A robot's lower arm has a flat sheet cover, and the air hose and valve cables run along the outside of it. This part keeps them there, near each end of the cover.

- Lines: two 6 mm cables side by side and, at one of the two places, a 6 mm air hose stacked with them. The hose must not be squeezed.
- Threads: two M4 in the cover, 46 mm apart across the lines.
- The cover is 68 mm wide. Along the lines it ends 12 mm from the threads on one side, and screw heads begin 15 mm away on the other.
- It goes on after the lines are laid, from outside, and comes off again to replace them.
- Light pull only, from the loops beyond it.
- Coolant mist.
- 3,000 a year.

Two cables side by side need about 13 mm of width, and the hose on top brings the stack to some 12 mm high. A saddle with room to spare takes them in without pressing on the hose: 21 mm clear height, 20 mm wide under the roof and about 26 at the foot. The sloping sides make the mouth the widest part, so it drops over lines that are already in place. By itself, though, a saddle doesn't hold them lengthwise: with 9 mm of play above the stack, and 15 mm above the cables alone, they slide through when a loop pulls. So the roof has two 5 mm holes, 10 mm apart across the lines and midway between its edges, for a 3.6 mm cable tie that fastens the lines to it, drawn snug but not so tight that it flattens the hose. The tie goes round the lines before the clamp is screwed down, and is cut when they are replaced.

The load is slight, so plain DC01 sheet, 2 mm thick, is enough. It is cut as a strip 16 mm wide and folded four times. That width stays clear of both the cover's end and the screw heads. The tie's holes are deburred, so that they don't cut it. They end 0.9 mm short of the bends, and folding may draw them slightly oval, which does no harm here. The ears reach 30 mm each side of the middle, inside the cover's 68 mm, and have 4.5 mm holes for the M4 screws. Powder coating finishes it.

CAD program (build123d, mm):

```python
"""Cable clamp."""

import math
from build123d import *

CLEARANCE = {3: 3.4, 4: 4.5, 5: 5.5, 6: 6.6, 8: 9, 10: 11, 12: 13.5}  # ISO 273, medium
SHEET = 2
WAYS = {"+X": (1, 0, 0), "-X": (-1, 0, 0), "+Y": (0, 1, 0), "-Y": (0, -1, 0), "+Z": (0, 0, 1), "-Z": (0, 0, -1)}


def grid(first, second):
    return [(a, b) for a in first for b in second]


CENTRE = (0, 0)
CLAMP_X = (-23, 23)
CLAMP_PATH = [(-30, 1), (-14, 1), (-11, 22), (11, 22), (14, 1), (30, 1)]
TIE_X, TIE_HOLE = (-5, 5), 5  # in the roof, for a 3.6 mm cable tie round the lines


def point(axis, level, a, b):
    return {"X": (level, a, b), "Y": (a, level, b), "Z": (a, b, level)}[axis[-1]]


def seat(way, level, spot=CENTRE, spin=0):
    """The place of a piece that stands on a face, with its z along the way."""
    return Plane(point(way, level, *spot), x_dir=(0, 1, 0) if way[1] == "X" else (1, 0, 0), z_dir=WAYS[way]).location * Rot(0, 0, spin)


def plane(axis, level):
    return {"X": Plane.YZ, "Y": Plane.XZ, "Z": Plane.XY}[axis].offset(-level if axis == "Y" else level)


def outline(axis, level, points, radius=0):
    """A sketch of a polygon with round corners; a third number in a point is that corner's own radius."""
    with BuildSketch(plane(axis, level)) as sketch:
        Polygon(*[p[:2] for p in points], align=None)
        radii = [p[2] if len(p) > 2 else radius for p in points]
        for r in sorted(set(radii) - {0}):
            fillet([sketch.vertices().sort_by_distance((*p[:2], 0))[0] for p, own in zip(points, radii) if own == r], r)
    return sketch.sketch


def beside(path, by, closed=False):
    """The path moved to its left."""
    moved = []
    for k, p in enumerate(path):
        legs = [(path[k - 1], p)] * (closed or k > 0) + [(p, path[(k + 1) % len(path)])] * (closed or k < len(path) - 1)
        normals = [Vector(a[1] - b[1], b[0] - a[0]).normalized() for a, b in legs]
        mitre = (normals[0] + normals[-1]) * (by / (1 + normals[0].dot(normals[-1])))
        moved.append((p[0] + mitre.X, p[1] + mitre.Y, *p[2:]))
    return moved


def prism(axis, start, end, points, radius=0, mode=Mode.ADD):
    extrude(outline(axis, min(start, end), points, radius), abs(end - start), dir=WAYS["+" + axis], mode=mode)


def rod(axis, start, end, d, spots=(CENTRE,), mode=Mode.ADD):
    with Locations(*[seat("+" + axis, (start + end) / 2, spot) for spot in spots]):
        Cylinder(d / 2, abs(end - start), mode=mode)


def fold(axis, start, end, path, thickness=SHEET):
    """Sheet bent along a middle line, at an inside radius of one thickness."""
    turns = [0, *[math.copysign(1, (b[0] - a[0]) * (c[1] - b[1]) - (b[1] - a[1]) * (c[0] - b[0])) for a, b, c in zip(path, path[1:], path[2:])], 0]
    left, right = ([(*p, (1 if t == side else 2) * thickness * abs(t)) for p, t in zip(beside(path, side * thickness / 2), turns)] for side in (1, -1))
    prism(axis, start, end, left + right[::-1])


with BuildPart() as clamp:
    fold("Y", -8, 8, CLAMP_PATH)
    rod("Z", -1, 3, CLEARANCE[4], grid(CLAMP_X, [0]), Mode.SUBTRACT)
    rod("Z", CLAMP_PATH[2][1] - SHEET, CLAMP_PATH[2][1] + SHEET, TIE_HOLE, grid(TIE_X, [0]), Mode.SUBTRACT)

result = clamp.part
```
